This winch drum sits on a 4.7 mm cross axle and must take in 82 mm of 0.8 mm braided cord in 2.5 turns, pulling with 13 N at work, while a clutch limits its torque to 0.18 N m. Measured from the plane of the cord, a bush 7.4 mm across ends 4.1 mm away on one side, with free space round it, and a bracket starts 4.1 mm away on the other; the nearest piece beside the drum leaves a radius of 12.3 mm. The cord's end must hold without glue, with 1.5 turns left on when it is run out, and the drum may be put on either way round. It works indoors, and one a year is enough.

The stroke settles the core: 82 / (2.5 × π) = 10.4 mm at the middle of the cord, so 9.6 mm at the surface. With the dead turns there are four turns; as a helix they take up 4 × 0.8 + 0.8 = 4.0 mm, and the gap of 4.4 mm takes them in one layer with 0.4 mm to spare, so the radius stays constant. The flanges are 16 mm across and lean outward a little toward the rim.

At 0.18 N m the cord pulls 0.18 / 0.0052 = 35 N. The dead turns take most of that, and a knot behind a 1.3 mm hole in the flange holds the rest. The hole lies just outside the core, and the knot goes on the bush's side, where it has room. Each flange has such a hole, so the drum fits either way round.

It is sintered from PA12, and its cross hole is broached to grip the axle.

The part in CadQuery (millimetres):

```python
"""Drum."""

import cadquery as cq

THICK = 7.8
HOLE = 4.9
ARM = 1.84
GRIP = 0.07  # a cross hole is this much narrower than the arms of its axle: only friction holds a gear or bush along it
DRUM_D = 16
DRUM_CORE = 9.6
DRUM_GAP = 4.4
KNOT_HOLE = 1.3


def socket(deep):
    """A cross hole, centred on the origin: the sides of its two bars grip the axle, and their flat ends clear its tips."""
    return (
        cq.Workplane("XY")
        .box(HOLE - GRIP, ARM - GRIP, deep)
        .union(cq.Workplane("XY").box(ARM - GRIP, HOLE - GRIP, deep))
    )


KNOT_R = (DRUM_CORE + KNOT_HOLE) / 2 + 0.25

# One in each flange, so that the drum goes on either way up. The knot lies on the side of the bush, where it has 8 mm of room.
knot_holes = cq.Workplane("XY").center(0, KNOT_R).circle(KNOT_HOLE / 2).extrude(THICK, both=True)

result = (
    cq.Workplane("XZ")
    .polyline([
        (0, -THICK / 2),
        (DRUM_D / 2, -THICK / 2),
        (DRUM_D / 2, -DRUM_GAP / 2 - 0.4),
        (DRUM_CORE / 2, -DRUM_GAP / 2),
        (DRUM_CORE / 2, DRUM_GAP / 2),
        (DRUM_D / 2, DRUM_GAP / 2 + 0.4),
        (DRUM_D / 2, THICK / 2),
        (0, THICK / 2),
    ])
    .close()
    .revolve(360, (0, 0, 0), (0, 1, 0))
    .cut(socket(THICK + 2))
    .cut(knot_holes)
)
```
